- A machine's hinged door shuts against this piece, and a quarter-turn latch hooks behind it.
- It is fixed to the inner face of a steel door post. Measure from that face.
- The latch spindle is 109 mm away, in a barrel of 22 mm diameter. Its tongue is 30 mm wide and reaches 56 mm from the spindle toward the post.
- Depth datum: the back of the door's frame when shut. The door rests here, and the tongue's front face turns 5.8 mm behind it.
- Someone may pull on the locked door with 300 N.
- The tongue sweeps in from above or below and must not snag. Both long edges of its front face are ramped, 3 mm deep over 10 mm.
- 120 a year, indoors.

The tongue's tip stops 53 mm from the post and the latch barrel begins at 98 mm, so the keeper must end between them. At 76 mm it gives the tongue 23 mm of overlap and leaves 22 mm to the barrel.

Depth sets the thickness. A 4.76 mm plate fits in front of the tongue with 1 mm of play. With 300 N at its free edge, a 60 mm wide plate sees 300 × 76 = 22.8 N m, or 101 MPa, which S235 carries.

The 60 mm width also gives the 30 mm tongue 15 mm to spare above and below. Both free corners have a 10 mm radius, so the tongue meets no sharp corner as it swings in. The radii do not lead it behind the plate, though: with the door more than 1 mm ajar, a plain tongue would strike the plate's edge. The tongue's ramps see to that, and draw in a door that stands up to 1 + 3 = 4 mm ajar, less the thickness of the paint.

It is a flat laser-cut blank, welded to the post by its straight edge and powder coated with the frame.

The part in build123d (millimetres):

```python
"""Latch keeper."""

from build123d import *

PLATE = 4.76
KEEPER_SIZE = (76, 60)


def outline(points, plane=Plane.XY):
    """A sketch through corners (x, y) or (x, y, radius)."""
    with BuildSketch(plane) as sketch:
        Polygon(*[p[:2] for p in points], align=None)
        for x, y, *radius in points:
            if radius:
                fillet(sketch.vertices().sort_by_distance((x, y, 0))[0], radius[0])
    return sketch.sketch


length, half = KEEPER_SIZE[0], KEEPER_SIZE[1] / 2
with BuildPart() as part:
    extrude(outline([(0, -half), (length, -half, 10), (length, half, 10), (0, half)]), PLATE)

result = part.part
```
